- Sits under the compression spring of a captive screw that clamps a processor cooler; there are four to a cooler, 80,000 a year.
- Screw shank: 5.0 mm, slides 3.7 mm through the seat when tightened.
- Base plate below: nickel-plated aluminium with a 5.5 mm hole for the shank, at up to 85 °C.
- Spring above: 7.7 mm outside, 5.5 mm inside, pressing with up to 80 N. Its foot must stand 2.3 mm above the plate, as the screw's length is fixed.
- The spring must not scrape the plating or drop into the hole.

The spring's inside is as wide as the hole in the plate, so on its own its end turn would ride on the hole's edge. A plain ring cures that. Its bore of 5.3 mm lets the shank slide with 0.15 mm a side, yet is smaller than the spring's inside, so the whole wire is carried. The outside is 8 mm, just beyond the spring.

Nylon (PA6) slides on the steel shank and doesn't mark the nickel. The ring bears on about 26 mm² round the hole, so 80 N makes 3 MPa, which nylon stands at 85 °C. The height is the 2.3 mm that the screw's length asks for.

It is injection moulded, with an even wall and no undercut, so a simple two-part mould makes it.

The part in FreeCAD (millimetres):

```python
"""Spring seat."""

import FreeCAD as App
import Part
from FreeCAD import Vector

SEAT_D, SEAT_BORE, SEAT_H = 8, 5.3, 2.3

outer = Part.makeCylinder(SEAT_D / 2, SEAT_H)
bore = Part.makeCylinder(SEAT_BORE / 2, SEAT_H)
result = outer.cut(bore)

Part.show(result)
```
